Needed: a mount that holds a small camera in the front edge of an aircraft's base tray and closes the gap around it.

The camera has a barrel 6 across and 5.4 long, with a 6.6 x 6.2 sensor block behind. It looks forward and 10° down. Its line of sight leaves the aircraft 28.2 in front of centre and 3.1 above the tray's underside. Feet hold that underside 1.2 off the ground.

The tray has a notch 9.8 wide, open at the front, top and bottom, and cut back to 22.3 in front of centre. Its outer wall slopes from 24.7 out at the bottom to 28.2 near the top. In its sides are two facing vertical grooves, 1.1 wide and centred 23.2 in front of centre. They are 12.2 apart at their bottoms, with floors 1.1 up and upper ends 4 up. The body above closes down at height 7, with a wall from 26 to 28.2 in front of centre; behind that it is hollow. The wall is cut away round the line of sight for a tapered nose: 7.9 across at the front, 8.9 across 5 further back.

Crash knocks push the lens backward. One per aircraft, 100,000 a year.

Two directions meet in this part: it slides into the tray vertically, but the lens looks out 10° below level. I mould it in ABS and draw it along the line of sight, so the lens bore is true and needs no slide. The bore and the cheek's sides run about 5 along the draw. Straight, they would drag on the steel, as ABS wants about 0.5° there. I give them 0.55°: the bore widens to the rear and the cheek narrows to the front, each by about 0.05 a side.

Two wings, 12 wide overall and 0.9 thick, drop into the 1.1 grooves. They take a knock on the lens into the tray, and the body above stops the mount lifting. No screws are needed. A cheek 9.6 wide at the back and 9.5 at the front fills the notch from 1 mm up and follows the slope of the tray's wall, about 0.6 behind it.

Round the lens is a tapered nose, 8.8 at its root, 7.8 at the front and 5 long. The barrel enters from behind into a bore that narrows from 6.2 to 6.12, which leaves 0.1 a side for glue at the back and 0.06 at the front. It stops against a lip 0.9 thick with a 5.6 opening. The lip sets the lens's depth and stands in front of the glass.

The part in build123d (millimetres):

```python
"""Camera housing. A nose round the lens, on a cheek that closes the notch in the tray; z is the line of sight."""

import math
from build123d import *

WALL = 1
RIM_H = 7
GLUE_GAP = 0.06  # a side
PIN_DRAFT = 0.55  # degrees, along the line of sight
BODY_HALF = 28.2
TRAY_HALF = 24.7
CAMERA_AT, CAMERA_TILT = (0, -28.2, 3.1), 10
NOSE_D, NOSE_ROOT_D, NOSE_L = 7.8, 8.8, 5
LENS_BARREL = 6
LENS_SEAT = 0.9
NOTCH_HALF, WING_HALF, WING_Y = 4.9, 6, -23.2
CAMERA_SEAT = 1.1  # floor of the grooves for its wings


def slab(xs, ys, zs, draft=0):
    """A block that narrows by its draft from the first height to the second."""
    with BuildPart() as solid:
        for z in zs:
            less = 2 * abs(z - zs[0]) * math.tan(math.radians(draft))
            with BuildSketch(Plane.XY.offset(z)):
                with Locations((sum(xs) / 2, sum(ys) / 2)):
                    Rectangle(abs(xs[1] - xs[0]) - less, abs(ys[1] - ys[0]) - less)
        loft(ruled=True)
    return solid.part


def pegs(places, d, zs, draft=0):
    """Round bosses or core pins, d across at the first height and narrowing to the second."""
    high = abs(zs[1] - zs[0])
    radii = [d / 2, d / 2 - high * math.tan(math.radians(draft))][::1 if zs[1] > zs[0] else -1]
    with BuildPart() as solid:
        with Locations(*[(x, y, sum(zs) / 2) for x, y in places]):
            if draft:
                Cone(*radii, high)
            else:
                Cylinder(d / 2, high)
    return solid.part


def both(half):
    return -half, half


def camera_place():
    """The camera's frame: its origin in the front face, z along the line of sight."""
    return Location(CAMERA_AT, (90 + CAMERA_TILT, 0, 0))


with BuildPart() as fitting:  # drawn as it stands in the tray
    with BuildSketch(Plane.YZ):
        Polygon((WING_Y + 0.45, WALL), (WING_Y + 0.45, RIM_H + 0.5), (0.6 - BODY_HALF, RIM_H - 0.4), (-TRAY_HALF, WALL), align=None)
    extrude(amount=NOTCH_HALF - 0.1, both=True)
    add(camera_place() * slab(both(NOTCH_HALF - 0.1), both(RIM_H), (-NOSE_L - 2, 0), PIN_DRAFT), mode=Mode.INTERSECT)  # the cheek's sides narrow to the front
    add(slab(both(WING_HALF), (WING_Y - 0.45, WING_Y + 0.45), (CAMERA_SEAT, RIM_H)))
with BuildPart() as housing:
    with Locations((0, 0, -NOSE_L / 2)):
        Cone(NOSE_ROOT_D / 2, NOSE_D / 2, NOSE_L)
    fillet(housing.edges().sort_by(Axis.Z)[-1], 0.3)
    add(camera_place().inverse() * fitting.part)
    add(pegs([(0, 0)], LENS_BARREL + 2 * GLUE_GAP, (-LENS_SEAT, -NOSE_L - 2), -PIN_DRAFT), mode=Mode.SUBTRACT)  # widens to the rear
    add(pegs([(0, 0)], LENS_BARREL - 0.4, (1, -LENS_SEAT)), mode=Mode.SUBTRACT)

result = housing.part
```
